Needed: 60,000 covers a year for the greased gearbox in a robot's right wheel arm. Positions are (rearward, up) from the wheel axle, in mm; depths are from the case's rim.

- Case outline, with corner radii of 3, 4, 8, 15, 12, 12 and 3: (-59.5, -4.5), (-22, -4.5), (-10, -15.7), (15.8, -15.7), (15.8, 9), (-3, 23), (-59.5, 23). Its wall is 1.8 thick.
- Three 2.2 screws: (-14.5, -13.5), (17.7, 2), (-37, 24.5).
- Three 2 mm gear pins at (-41, 10.5), (-28.1, 10.1), (-13.8, 8.5) stand 3.5 past the rim. Their tips can stray 0.35. The last loads this cover with up to 35 N sideways.
- The motor shaft at (-52, 9) ends 4 below the rim; its pinion must not creep off.
- Four gears turn close under the cover: the output gear on the wheel axle, 25.9 across and 0.3 below the rim; the second gear on the middle pin, 19.3 across with its teeth 0.6 below the rim; and the pinions on the outer two pins, 8.6 across and 0.2 below the rim.
- A spring of 13.6 N hooks on a post of the case at (-55, 33) and must not slip off its end. Its coil, 8.5 across and centred 3.7 below the rim, starts 2 behind the post's axis.
- Grease stays in, dust stays out.

The cover has to find three loose pin tips at once and then hold them. Each pin gets a blind cup 3.7 mm deep with a 2.05 mm bore. A 0.6 mm lead-in round its mouth catches a tip that is 0.35 mm off. At 35 N the pressure on the last cup is 35/(2 × 2.9) = 6 MPa, which PC-ABS takes easily.

The plate is 2 mm thick. A lip 0.8 mm deep and 1 mm thick laps inside the case's wall with 0.15 mm to spare and keeps the grease in without a gasket. It runs whole past the screws but is missing for nearly 50 mm round the output gear; there only the plate's seat on the rim holds the grease, which is enough for a grease that doesn't run. Beside the second gear the lip is cut out for 9 mm, centred on the gear's pin and with square ends. A round relief of 21.5 mm would leave a sliver of lip 0.2 mm thick there, which won't mould reliably, and a wider one would leave knife edges. In that gap too, the plate's seat holds the grease.

A peg stands 3.6 mm in from the plate and ends 0.4 mm from the motor shaft, so the pinion can't work its way off. A tab covers the end of the spring's post. Level with the plate, it would also reach 8.5/2 - 3.7 = 0.55 mm into the spring's coil. So the tab's inner face is set back 0.8 mm, which clears the coil by 0.25 mm and leaves the tab 1.2 mm thick. Only a pad 3.5 mm across stays level with the plate; it closes the post's end and stops 0.25 mm short of the coil's start. All of this draws in one direction, so a plain two-plate injection mould makes it.

The part in OpenSCAD (millimetres):

```openscad
/*
Right arm lid.

x runs rearward and y up, with the wheel axle at (1, 34). The case's rim lies at z = -142, and the lid's outside faces -z.
The lid is drawn as the left one, at +z, and mirrored at the end.
*/

$fn = 96;
eps = 0.01;

LEAN = tan(0.6);  // draft of moulded walls
STEEP = 2 * LEAN;  // draft of slim bosses and of shut-offs
PLATE = 2;
WHEEL_D = 68;
AXLE = [1, WHEEL_D / 2];
WHEEL_MOTOR = [-51, 43];
WHEEL_MODULE = 0.6;
WHEEL_TEETH = [[11, 26], [12, 31], [12, 36], [12, 42]];  // pinion and wheel of each stage
ARM_X = 131.5;
ARM_ROOM = 8.5;
ARM_TOP = 57;
ARM_WALL = 1.8;
ARM_LID_X = ARM_X + PLATE + ARM_ROOM;
ARM_OUTLINE = [[-58.5, 29.5, 3], [-21, 29.5, 4], [-9, 18.3, 8], [16.8, 18.3, 15], [16.8, 43, 12], [-2, ARM_TOP, 12], [-58.5, ARM_TOP, 3]];  // x, y, corner radius
ARM_SCREWS = [[-13.5, 20.5], [18.7, 36], [-36, 58.5]];
HOOK = [-54, 67];
GEAR_PIN = [2, 14];
// a gear pin stands in the case, where its tip can stray 0.35; the lead-in of the lid's cup finds it
PIN_HOLE = GEAR_PIN[0] + 0.05;
PIN_SEAT = PLATE;
PIN_LEAD = 0.6;
END_PLAY = 0.2;
MOTOR_SHAFT_L = 6.5;

function polar(radius, angle, centre = [0, 0]) = centre + radius * [cos(angle), sin(angle)];

function unit(v) = v / norm(v);

// The points of one rounded corner, between its neighbours a and c.
function bend(a, corner, c, grow) =
    let (
        b = [corner.x, corner.y],
        into = unit(b - [a.x, a.y]),
        out = unit([c.x, c.y] - b),
        turn = atan2(cross(into, out), into * out),
        along = unit(into + out),
        point = b + [along.y, -along.x] * grow / cos(turn / 2),
        rounded = len(corner) > 2,
        radius = rounded ? max(corner[2] + grow * sign(turn), 0.2) : 0,
        centre = point + unit(out - into) * radius / cos(turn / 2),
        start = atan2(into.y, into.x) - 90 * sign(turn),
        steps = max(1, ceil(abs(turn) * $fn / 360))
    )
    rounded ? [for (i = [0:steps]) polar(radius, start + turn * i / steps, centre)] : [point];

// The closed outline through counterclockwise corners, moved outward by grow.
function contour(corners, grow = 0) =
    let (n = len(corners))
    [for (k = [0:n - 1]) each bend(corners[(k + n - 1) % n], corners[k], corners[(k + 1) % n], grow)];

module slab(corners, z0, z1, grow = 0) {
    translate([0, 0, z0])
        linear_extrude(z1 - z0)
            polygon(contour(corners, grow));
}

module rod(place, d, z0, z1) {
    translate([place.x, place.y, z0])
        cylinder(d = d, h = z1 - z0);
}

// A pin's hole with a lead-in at its mouth.
module led_in(place, d, mouth, floor, lead = 0.3) {
    depth = floor - mouth;
    translate([place.x, place.y, mouth])
        rotate_extrude()
            polygon([
                [0, -eps], [d / 2 + lead, -eps], [d / 2 + lead, 0],
                [d / 2, lead], [d / 2, depth], [0, depth]
            ]);
}

function centres(module_size, stage) = module_size * (stage[0] + stage[1]) / 2;

function wheel_train() =
    let (
        spans = [for (stage = WHEEL_TEETH) centres(WHEEL_MODULE, stage)],
        first = polar(spans[0], 8, WHEEL_MOTOR),
        second = polar(spans[1], -2, first),
        rest = norm(AXLE - second),
        swing = acos((pow(spans[2], 2) + pow(rest, 2) - pow(spans[3], 2)) / (2 * spans[2] * rest)),
        third = polar(spans[2], atan2(AXLE.y - second.y, AXLE.x - second.x) + swing, second)
    )
    [WHEEL_MOTOR, first, second, third, AXLE];

WHEEL_TRAIN = wheel_train();

module hook_tab(z0, z1) {
    slab([
        [HOOK.x - 4.5, ARM_TOP - 4], [HOOK.x + 9, ARM_TOP - 4],
        [HOOK.x + 3.5, HOOK.y + 4, 3.5], [HOOK.x - 4.5, HOOK.y + 4, 3.5]
    ], z0, z1);
}

// The lip of a gear lid, which laps inside the case's wall to keep the grease in.
module lap(outline, wall, z) {
    difference() {
        slab(outline, z - 0.8, z + eps, -wall - 0.15);
        slab(outline, z - 1, z + 1, -wall - 1.15);
        for (place = ARM_SCREWS)
            rod(place, 6.4, z - 1, z + 1);
        rod(AXLE, 31, z - 1, z + 1);
        // the lip's gap beside the second gear
        translate([WHEEL_TRAIN[2].x - 4.5, ARM_TOP - 4, z - 1])
            cube([9, 4, 2]);
    }
}

// It stands on the wall that faces the motor, and keeps the pinion on its shaft.
module pinion_peg(place, wall) {
    height = PLATE + ARM_ROOM - MOTOR_SHAFT_L - 0.4;
    translate([place.x, place.y, wall - height])
        cylinder(r1 = 1.5 - STEEP * height, r2 = 1.5 + STEEP * eps, h = height + eps);
}

module left_arm_lid() {
    outside = ARM_LID_X + PLATE;
    cup_depth = GEAR_PIN[1] - PIN_SEAT - ARM_ROOM + END_PLAY;
    gear_pins = [for (k = [1:3]) WHEEL_TRAIN[k]];

    difference() {
        union() {
            slab(ARM_OUTLINE, ARM_LID_X, outside, -0.1);
            hook_tab(ARM_LID_X, outside);
            for (place = ARM_SCREWS)
                rod(place, 5.4, ARM_LID_X, outside);
            lap(ARM_OUTLINE, ARM_WALL, ARM_LID_X);
            pinion_peg(WHEEL_MOTOR, ARM_LID_X);
            for (place = gear_pins)
                rod(place, 5, ARM_LID_X + 1, ARM_LID_X + cup_depth + 1);
        }

        // blind holes for the gear pins
        for (place = gear_pins)
            led_in(place, PIN_HOLE, ARM_LID_X, ARM_LID_X + cup_depth, PIN_LEAD);

        for (place = ARM_SCREWS)
            rod(place, 2.4, ARM_LID_X - eps, outside + eps);

        // the tab clears the spring's coil; a pad closes the post's end
        difference() {
            translate([HOOK.x - 5, ARM_TOP, ARM_LID_X - 1])
                cube([14, HOOK.y + 5 - ARM_TOP, 1.8]);
            rod(HOOK, 3.5, ARM_LID_X - 2, ARM_LID_X + 1);
        }
    }
}

mirror([0, 0, 1])
    left_arm_lid();
```
